Each belt drive on our robot bends a toothed belt round its pulley with two free-running wheels, which press on the belt's smooth back. Please design that wheel.

- Belt: 30 wide, 8 mm pitch, 5.4 thick over the teeth. Its cords allow a back bend over 80 mm or more. The pulley's flanges, 33 apart, guide it.
- The two wheels' axes are 96 apart, and a strand of belt runs up the inner side of each.
- The wheel turns on two sealed 6004 bearings, 20 x 42 x 12, on a fixed pin. A spacer keeps their inner rings 4 apart.
- Worst load: the belt turns 124 degrees at 3,400 N, which puts 6 kN on the wheel.

Warm, dusty indoor air. There are six in a robot, so 900 a year.

The cords set the diameter: 80 mm is the least they allow. It can't grow much either. At 80 the two rims are 16 apart, and two strands of 5.4 pass between them.

The wheel is 32 wide. Inside its 0.5 mm chamfers the tread still passes a centred belt by 0.5 mm on each side. The pulley's flanges let the belt run 1.5 mm off centre, and then its edge hangs 1 mm over the tread. The other 29 mm carry the load at 3% more pressure, so the width will do. The wheel is plain, because the pulley does the guiding.

A round part with two bearing seats on one axis is turned from bar. I use 6061 aluminium. The 19 mm of metal between bearing and tread carries 3 kN a bearing easily, so I leave it solid and save an operation.

The bearings go in from both ends, against a rib 4 wide with a 37 mm bore. It matches the spacer between the inner rings. The seats are 41.98 across, a light press for the outer rings, which turn with the wheel. Each bearing sits 2 mm below the end face.

The part in CadQuery (millimetres):

```python
"""Idler."""

import cadquery as cq

IDLER_BEARING = dict(bore=20, d=42, w=12, inner=27, spacer=25, rib=37)  # 6004
HOUSING_FIT = -0.02
IDLER_D, IDLER_W, IDLER_LIP = 80, 32, 2  # the least that high-flex cords take on an 8M belt's back


def wheel(bearing, *rim):
    """A roller for a belt's back, held by its rib between two bearings; rim: its corners from one end to the tread."""
    bore, seat, end = (bearing["d"] + HOUSING_FIT) / 2, IDLER_LIP + bearing["w"], rim[0][1]
    half = [(bearing["rib"] / 2, seat), (bore, seat), (bore, end + 0.5), (bore + 0.5, end), *rim]
    return (
        cq.Workplane("XZ")
        .polyline(half + [(x, IDLER_W - z) for x, z in half[::-1]])
        .close()
        .revolve(360, (0, 0, 0), (0, 1, 0))
    )


result = wheel(IDLER_BEARING, (IDLER_D / 2 - 0.5, 0), (IDLER_D / 2, 0.5))
```
